- Connects the foot of a drone's landing leg to a skid.
- Skid: level tube, 16 mm outside, running fore and aft, its axis 17 mm above the ground.
- Leg: tube 20 mm outside, leaning 20° from upright across the skid. The two axes meet; take that point as datum. The leg's end can be cut to length.
- Foam sleeves on the skid touch the ground first. Keep this piece at least 5 mm clear of the ground, so that the foam can give.
- Load: 77 N a leg when standing, more in a hard landing.
- Skids get bent, and must be replaced with a hand tool.
- Wet grass, sand and salt.
- Quantity: 200 a year.

Skids will be replaced, so both tubes are clamped rather than bonded, and by a single screw. The body is a 25 mm bar of 6061-T6, turned, cross-bored for the skid, and anodised.

The leg enters a 20.03 mm bore, 24 mm deep, and stands on a floor 20 mm from the skid's axis. Landing loads therefore push on that floor and don't rely on the clamp's grip. The skid passes through a 16.03 mm cross bore. With 0.03 mm of play, a bent skid won't slide out of it: hacksaw the tube close to the body on both sides, file off the burrs, then slacken the screw and push the stub out.

A 1.5 mm slit runs from the mouth down to the skid's bore. One M4 screw crosses it 14 mm above the skid's axis, between the two tubes, so it closes the slit on both. Its head sits in a 7.5 mm recess.

The underside is faced level, 10 mm below the skid's axis. That keeps about 2 mm of metal under the skid and leaves 7 mm to the ground for the foam's travel.

The model, in CadQuery:

```python
"""Skid tee. Slit from its mouth to the skid's bore, so that one screw pinches both tubes. Its sole is cut level, clear of the foam's travel.
Drawn from the point where the axes meet, with the leg along +Z and the skid along X, so the level sole looks tilted by 20 degrees."""

import cadquery as cq

CLEAR = {3: 3.4, 4: 4.5, 5: 5.5}
LEAD_IN = 0.5
LEG_D = 20
LEG_LEAN = 20
SKID_D = 16
FITTING_D = 25
TEE_END, TEE_SOLE, TEE_FLOOR, TEE_MOUTH, TEE_SCREW, TEE_SEAT, TEE_SLIT, PINCH_PLAY = 12, 10, 20, 44, 14, 6, 1.5, 0.03

r, bore, c = FITTING_D / 2, (LEG_D + PINCH_PLAY) / 2, LEAD_IN
section = [(0, -TEE_END), (r - 4, -TEE_END), (r, -TEE_END + 4), (r, TEE_MOUTH - c), (r - c, TEE_MOUTH), (bore + c, TEE_MOUTH),
           (bore, TEE_MOUTH - c), (bore, TEE_FLOOR), (0, TEE_FLOOR)]
below_sole = (
    cq.Workplane("XY", origin=(0, 0, -TEE_SOLE))
    .rect(2 * FITTING_D, 2 * FITTING_D)
    .extrude(-FITTING_D)
    .rotate((0, 0, 0), (1, 0, 0), -LEG_LEAN)  # the horizontal, seen from a leg
)
skid = cq.Workplane("YZ").circle((SKID_D + PINCH_PLAY) / 2).extrude(FITTING_D, both=True)
slit = cq.Workplane("XY").box(FITTING_D, TEE_SLIT, TEE_MOUTH, centered=(True, True, False))

screw = cq.Workplane("XZ", origin=(0, 0, TEE_SCREW))
head_hole = screw.workplane(offset=TEE_SEAT).circle(7.5 / 2).extrude(r)
clear_hole = screw.circle(CLEAR[4] / 2).extrude(r)
thread_hole = screw.circle(4 / 2).extrude(-r)

tee = (
    cq.Workplane("XZ")
    .polyline(section)
    .close()
    .revolve(360, (0, 0), (0, 1))
    .cut(below_sole)
    .cut(skid)
    .cut(slit)
    .cut(head_hole)
    .cut(clear_hole)
    .cut(thread_hole)
)

result = tee
```
